Design half the case of a drone's slide-in battery. One part must serve as top and bottom, 3,000 a year. Measure from the case's front face, its middle plane and its centre line.

Inside lie six pouch cells, together 63.2 mm wide, 60.2 mm high and 1.41 kg, from 11 to 175 mm behind the front, with 1 mm foam above and below. A 54 mm high circuit board stands at 5.4 mm. If the pack is dropped, the cells press on it with 150 g. Its 30 x 10 mm plug shows in front, and a 30 x 8 mm gauge behind, at 184 mm. On the board's front the cells' tabs stand out 1 mm, at ±5.8, ±15.3 and ±26.9 mm sideways, and the plug's base is 48 mm wide and 13 mm high.

The bay's opening, 164 mm back, reaches ±35 mm sideways and 32.7 mm up, or 36.8 mm within ±23 mm. The bay's floor is 36.4 mm below the middle, with guide rails at ±21 mm. A 32 mm wide latch is bonded on the outside at 122 to 136 mm. A 3 mm vent is needed; a 7 mm PTFE membrane, welded on outside, keeps water out of it. The case must resist fire and splashes.

One part for both places means that a half turn about the long axis must make it fit itself. So one side wall has a lip, 0.5 mm thick and 0.8 mm high, and the other a rebate for it. The edges are then welded. One mould instead of two pays at 3,000 a year. The material is flame-retardant PC-ABS.

Walls are 1.2 mm. The body is 67 mm wide and 32 mm high per half, which clears the opening. Inside, the 30.8 mm of height squeezes the foam slightly on the cells.

Two runners rise to 36.4 mm. They slide on the bay's floor, between its rails. A cross-rib between them stops rain that gets in over the latch. The nose has 30° ramps to find the opening, and the head behind it widens to 85 mm as a grip.

In a drop the cells push with 1.41 kg x 150 g = 2.1 kN. Five ribs in each half back the board: over the board's height, ten strips of 0.9 x 19 mm see about 12 MPa.

The model, in build123d:

```python
"""Battery half. Two of these are welded round the cells. Drawn as the upper one: the origin lies on the middle plane and the centre line, 36 mm behind the front face, and y runs to the rear."""

import math
from functools import cache
from build123d import *

DRAFT, SHUT_OFF = 1.0, 3.0  # the default of tapered(), and the draft of openings in a rim
ROOT_COVE = 0.4
GLUE = 0.1  # bond line
BOARD_THICK = 1.6
PACK_HALF = 33.5
PACK_HIGH = 32
PACK_FRONT_Y = -36
PACK_NECK_Y = 131.5
PACK_REAR_Y = 148
HEAD_HALF = 42.5
PACK_WALL, PACK_LIP_THICK, PACK_LIP_HIGH, RUNNER_X, RUNNER_HIGH, DAM_Y = 1.2, 0.5, 0.8, 20, 4.4, 83
PACK_CORNER, PACK_DRAFT = 1.5 * PACK_WALL, 0.6
LEAD_IN = 3
LEAD_IN_ANGLE = 30
PACK_VENT = 3
PACK_VENT_Y = -27
CELL_FRONT_Y = -25
TAB_REACH = 4
PACK_RIB = 0.9
PACK_RIB_XS = (-21, -10.5, 0, 10.5, 21)
PACK_RIB_LOW = 8
PLUG_WIDE, PLUG_HIGH, GAUGE_WIDE, GAUGE_HIGH = 30, 10, 30, 8
PACK_TOP = PACK_HIGH + RUNNER_HIGH


def slope(degrees):
    return math.tan(math.radians(degrees))


def level(z):
    return Plane.XY.offset(z)


def across(y):
    """The plane at y, with x and z as its sketch axes."""
    return Plane.XZ.offset(-y)


def outline(plane, corners):
    """A sketch through corners (u, v) or (u, v, radius)."""
    with BuildSketch(plane) as sketch:
        Polygon(*[c[:2] for c in corners], align=None)
        for u, v, radius in (c for c in corners if len(c) > 2 and c[2]):
            fillet(sketch.vertices().sort_by_distance((u, v, 0))[0], radius)
    return sketch.sketch


def rectangle(u0, u1, v0, v1, radius=0):
    return [(u0, v0, radius), (u1, v0, radius), (u1, v1, radius), (u0, v1, radius)]


def both_sides(half):
    """A symmetric outline from its corners at u >= 0."""
    return [*half, *[(-c[0], *c[1:]) for c in half[::-1] if c[0]]]


def inset(corners, by, shrink=None):
    """An anticlockwise outline with its edges moved in by one amount, or by one each; its radii follow by shrink."""
    count = len(corners)
    amounts = by if isinstance(by, list) else [by] * count
    shrink = by if shrink is None else shrink
    ways = [Vector(b[0] - a[0], b[1] - a[1]).normalized() for a, b in zip(corners, [*corners[1:], corners[0]])]
    moved = []
    for k, corner in enumerate(corners):
        a, b = ways[k - 1], ways[k]
        turn = a.cross(b).Z
        shift = (b * amounts[k - 1] - a * amounts[k]) / turn
        radius = max(corner[2] - math.copysign(1, turn) * shrink, 0.5) if len(corner) > 2 and corner[2] else 0
        moved.append((corner[0] + shift.X, corner[1] + shift.Y, radius))
    return moved


def lofted(*sections):
    """A straight-sided solid through sections (plane, corners)."""
    with BuildPart() as solid:
        loft([outline(*section) for section in sections], ruled=True)
    return solid.part


def tapered(corners, z0, z1, draft=DRAFT):
    """An outline at z0, drawn to z1 with draft."""
    return lofted((level(z0), corners), (level(z1), inset(corners, abs(z1 - z0) * slope(draft))))


def rod(start, way, d, length):
    return Solid.make_cylinder(d / 2, length, Plane(start, z_dir=way))


def bore(at, z0, z1, d):
    return rod((*at, z0), (0, 0, z1 - z0), d, abs(z1 - z0))


def side_prism(corners, half=200):
    """An outline in y and z, drawn out along x."""
    with BuildPart() as solid:
        extrude(outline(Plane.YZ, corners), half, both=True)
    return solid.part


def creases(part, where=None, way=1, least=40):
    """The edges at which a part's faces meet in an inside (1) or outside (-1) corner of more than least degrees; where picks them by their middles."""
    sides, found = {}, ShapeList()
    for face in part.faces():
        for edge in face.edges():
            sides.setdefault(edge, []).append(face)
    for edge, faces in sides.items():
        if len(faces) == 2 and (where is None or where(edge @ 0.5)):
            first, second = (face.normal_at(edge @ 0.5) for face in faces)
            if first.get_angle(second) > least and way * first.cross(edge % 0.5).dot(second) > 0:
                found.append(edge)
    return found.sort_by(SortBy.LENGTH, reverse=True)


def eased(solid, radius, where=None, least=40):
    """A solid with its edges rounded; as a room, it leaves no sharp inside corner in the wall round it."""
    with BuildPart() as body:
        add(solid)
        if radius:
            fillet(creases(body.part, where, -1, least), radius)
    return body.part


def blunt(corners, radius):
    """An outline with no corner sharper than radius."""
    return [(u, v, max([radius, *rest])) for u, v, *rest in corners]


def with_mirror(solid):
    return [solid, solid.mirror(Plane.YZ)]


def pack_lead_in():
    """All that lies under the ramp over the pack's nose and runners."""
    return side_prism([(PACK_FRONT_Y - 1, -5), (200, -5), (200, 60), *[(PACK_FRONT_Y + y, PACK_HIGH - LEAD_IN + y * slope(LEAD_IN_ANGLE)) for y in (30, -1)]])


@cache
def pack_body(wall=0):
    """The upper half of the pack as a solid, or with wall the room inside it."""
    def section(y, drop, radius):
        half, top = PACK_HALF - drop - wall, PACK_HIGH - drop - wall
        return across(y), both_sides([(half + wall * slope(PACK_DRAFT), -wall), (half - top * slope(PACK_DRAFT), top, radius - wall)])

    knee, inner = PACK_FRONT_Y + LEAD_IN / slope(LEAD_IN_ANGLE) + wall * slope(LEAD_IN_ANGLE / 2), PACK_CORNER - PACK_WALL
    case = lofted(section(knee - 2 * LEAD_IN / slope(LEAD_IN_ANGLE), 2 * LEAD_IN, 2 * PACK_CORNER), section(knee, 0, PACK_CORNER), section(PACK_NECK_Y + 8, 0, PACK_CORNER))
    nose = side_prism([(PACK_FRONT_Y + wall + z * slope(PACK_DRAFT), z) for z in (40, -5)] + [(200, -5), (200, 40)])
    head = both_sides([(HEAD_HALF, PACK_NECK_Y, 2), (HEAD_HALF, PACK_REAR_Y - 6, 3), (HEAD_HALF - 5, PACK_REAR_Y, 3)])
    steps = ((-wall, wall), (PACK_HIGH + 0.7 - wall, wall + 0.5), (PACK_HIGH + 1.5 - wall, 1.4 + wall))
    with BuildPart() as body:
        add(eased(case & nose, PACK_CORNER - wall, lambda at: at.Y < knee and at.Z > 1))
        if not wall:
            runners = with_mirror(tapered(rectangle(RUNNER_X - 0.8, RUNNER_X + 0.8, knee - 0.5, PACK_NECK_Y - 3), PACK_HIGH - 0.5, PACK_TOP, 2))
            add([runner & pack_lead_in().moved(Pos(0, 0.5, 0)) for runner in runners])
            add(tapered(rectangle(-RUNNER_X, RUNNER_X, DAM_Y - 0.6, DAM_Y + 0.6), PACK_HIGH - 0.5, PACK_TOP - 0.4, 2))  # stops the rain that enters over the latch
            fillet(creases(body.part), ROOT_COVE)
        add(eased(lofted(*[(level(z), blunt(inset(head, by), 2 * inner)) for z, by in steps]), inner * bool(wall), lambda at: at.Z > PACK_HIGH - 2, 30))
        if not wall:
            fillet(creases(body.part, lambda at: at.Y > PACK_NECK_Y - 1), inner)
    return body.part


def pack_notches():
    return [tapered(rectangle(-PLUG_WIDE / 2 - GLUE, PLUG_WIDE / 2 + GLUE, PACK_FRONT_Y - 60, PACK_FRONT_Y + 3), PLUG_HIGH / 2 + GLUE, -0.5, -SHUT_OFF),
            tapered(rectangle(-GAUGE_WIDE / 2 - GLUE, GAUGE_WIDE / 2 + GLUE, PACK_REAR_Y - 3, PACK_REAR_Y + 60), GAUGE_HIGH / 2 + GLUE, -0.5, -SHUT_OFF)]


def pack_lip(gap=0):
    """The lip along the right wall, or with gap the rebate that takes it in the other half."""
    inner = PACK_HALF - PACK_WALL
    return tapered(rectangle(inner - 8 * gap, inner + PACK_LIP_THICK + gap, PACK_FRONT_Y + 8 - 3 * gap, PACK_NECK_Y - 4 + 3 * gap), 0, -PACK_LIP_HIGH - 2 * gap, 2)


with BuildPart() as half:
    add(pack_body())
    add([pack_body(PACK_WALL), *pack_notches(), pack_lip(0.05).rotate(Axis.Y, 180), bore((0, PACK_VENT_Y), PACK_HIGH - 2, PACK_HIGH + 1, PACK_VENT)], mode=Mode.SUBTRACT)
    add(pack_lip())
    board_front = CELL_FRONT_Y - TAB_REACH - BOARD_THICK  # ribs back the circuit board between the cells' tabs
    ribs = [rectangle(x - PACK_RIB / 2, x + PACK_RIB / 2, PACK_FRONT_Y - 1, board_front - 0.2) for x in PACK_RIB_XS]
    add([tapered(rib, PACK_RIB_LOW, PACK_HIGH, -0.5) & pack_body(PACK_WALL / 2) for rib in ribs])
    fillet(creases(half.part, lambda at: at.Y < board_front - 1 and at.Z > PACK_RIB_LOW + 1), ROOT_COVE)

result = half.part
```
